When a toy thumb bends at its root, its tip should bend too, and a link between base and tip does this. It joins two parallel steel pins of 2 mm, which stay 41.7 mm apart, and turns on both. It runs inside the thumb in a lane 5.4 mm wide. A spring in the tip keeps the link in tension; with a full pull on the thumb the tension reaches about 70 N. Play at the pins shows as a loose tip, and grease is ruled out. The quantity is 50,000 a year.

A link that is only ever pulled cannot buckle, so a slim straight bar is enough. It is 4.8 mm wide, which leaves 0.3 mm on each side of the lane, and 3.8 mm deep: 70 / (4.8 x 3.8) = 3.8 MPa.

The eyes are 6 mm across with bores of 2.2 mm. The material beside each bore adds up to the same 3.8 mm, so the mean stress there is that of the bar. At the edge of the bore, where the pin pulls, it rises to about four times the mean: 4 x 3.8 = 15 MPa. The eye is thus the weaker place, but acetal yields only at about 60 MPa. Wear matters more than strength. The full width bears on the pin, at 70 / (2 x 4.8) = 7.3 MPa, which acetal takes dry on steel.

It is injection moulded on its middle plane with both bores in the line of draw, so the tool fixes their distance and nobody has to set it.

The part in CadQuery (millimetres):

```python
"""Thumb link."""

import math

import cadquery as cq

PLAY = 0.2
PIN = 2
LINK_W = 4.8
LINK_DEPTH = 3.8
EYE = 6
THUMB_HINGE, THUMB_BEND = (40, 3), 72  # the tip hinge, and its angle as drawn
THUMB_ANCHOR, THUMB_CRANK = (0, -8), (6.7, 5.2)
SIDE = "YZ"

THUMB_TIP_PLACE = cq.Location((0, *THUMB_HINGE), (THUMB_BEND, 0, 0))

crank = (THUMB_TIP_PLACE * cq.Location((0, *THUMB_CRANK))).toTuple()[0][1:]

run, rise = crank[0] - THUMB_ANCHOR[0], crank[1] - THUMB_ANCHOR[1]
middle = (THUMB_ANCHOR[0] + run / 2, THUMB_ANCHOR[1] + rise / 2)
eyes = [THUMB_ANCHOR, crank]

result = (
    cq.Workplane(SIDE)
    .pushPoints([middle])
    .slot2D(math.hypot(run, rise) + LINK_DEPTH, LINK_DEPTH, math.degrees(math.atan2(rise, run)))
    .extrude(LINK_W / 2, both=True)
    .pushPoints(eyes)
    .circle(EYE / 2)
    .extrude(LINK_W / 2, both=True)
    .pushPoints(eyes)
    .circle((PIN + PLAY) / 2)
    .extrude(LINK_W, both=True, combine="cut")
)
```
